- Hinges a jaw between the two cheeks of a pressed handle, in a card punch.
- Datum: outer face of the near cheek, z = 0, measured into the joint.
- Near cheek: 0 to 1.5 mm, hole 5.0 mm.
- Jaw: 8 mm thick, centred in the 8.5 mm between the cheeks, hole 5.0 mm.
- Far cheek: 10.0 to 11.5 mm, hole 3.6 mm.
- The jaw rocks about 10.6° against the handle at each squeeze. It must stay free however firmly the joint is tightened.
- Load: up to 1,300 N across the pin, shared by the two cheeks.
- Assembled last, from outside, with hand tools.
- Indoor use, with some hand moisture.
- Two per tool, 100,000 a year.

A plain bolt would pinch the cheeks onto the jaw. This one has a 4.9 mm shoulder, 10.0 mm long, that passes the near cheek and the jaw and butts on the inside of the far cheek. The nut then clamps only that cheek.

The 3.6 mm hole takes an M3.5 thread. It runs 5.2 mm beyond the shoulder: 1.5 mm of cheek, 2.8 mm of nut and 0.9 mm to spare. At 1 Nm the thread pulls about 1,400 N, which puts 165 MPa on the shoulder's 8.7 mm² ring.

The smallest section in shear is at the step: 650 N on 9.6 mm², about 70 MPa. The first 0.6 mm under the shoulder stays plain, 3.5 mm across, so the thread's root is clear of the step. Class 8.8 is ample. I use 23MnB4, cold headed with a rolled thread, hardened and zinc plated; heading suits 100,000 a year.

The pan head is 6.5 mm across and 2.3 mm high, with its upper edge rounded for the hand. A cross recess, 1.6 mm deep, takes the driver.

The model, in OpenSCAD:

```openscad
/*
Pivot screw. The jaw turns on the plain shoulder, and the nut clamps only the far cheek against it.

z = 0 is the outer face of the near cheek, as in the brief, but z points out of the joint here:
the head stands above 0 and the shank runs toward -z.
*/

$fn = 96;

PLAY = 0.1;
SCREW_HOLE = 5;
SHEET = 1.5;
SHANK_W = 8;
SIDE_PLAY = 0.25;
INSIDE = SHANK_W / 2 + SIDE_PLAY;
OUTSIDE = INSIDE + SHEET;
THREAD = 3.5;
THREAD_L = 5.2;
POINT = 0.4;
SHOULDER_L = OUTSIDE + INSIDE;
SCREW_HEAD = [6.5, 2.3];
SCREW_HEAD_R = 1.4;
RECESS_L = 3.6;  // a cross recess with straight wings
RECESS_W = 0.9;
RECESS_DEPTH = 1.6;
RECESS_CONE = [2.6, 1.2];  // room for the driver's core, across its mouth and its floor

d = SCREW_HEAD[0];
h = SCREW_HEAD[1];
eps = 0.01;

module core() {
    slope = (RECESS_CONE[0] - RECESS_CONE[1]) / 2 / RECESS_DEPTH;
    cylinder(
        h = RECESS_DEPTH + eps,
        r1 = RECESS_CONE[1] / 2,
        r2 = RECESS_CONE[0] / 2 + eps * slope
    );
}

module recess() {
    translate([0, 0, h - RECESS_DEPTH]) {
        linear_extrude(RECESS_DEPTH + eps) {
            square([RECESS_L, RECESS_W], center = true);
            square([RECESS_W, RECESS_L], center = true);
        }
        core();
    }
}

module blank() {
    shoulder_r = (SCREW_HOLE - PLAY) / 2;
    tip = -(SHOULDER_L + THREAD_L);
    steps = $fn / 4;

    rotate_extrude()
        polygon(concat(
            [
                [0, tip],
                [THREAD / 2 - POINT, tip],
                [THREAD / 2, tip + POINT],
                [THREAD / 2, -SHOULDER_L],
                [shoulder_r, -SHOULDER_L],
                [shoulder_r, 0],
                [d / 2, 0]
            ],
            [
                for (i = [0 : steps])
                    let (a = 90 * i / steps)
                    [d / 2 - SCREW_HEAD_R + SCREW_HEAD_R * cos(a),
                     h - SCREW_HEAD_R + SCREW_HEAD_R * sin(a)]
            ],
            [[0, h]]
        ));
}

module screw() {
    difference() {
        blank();
        recess();
    }
}

screw();
```
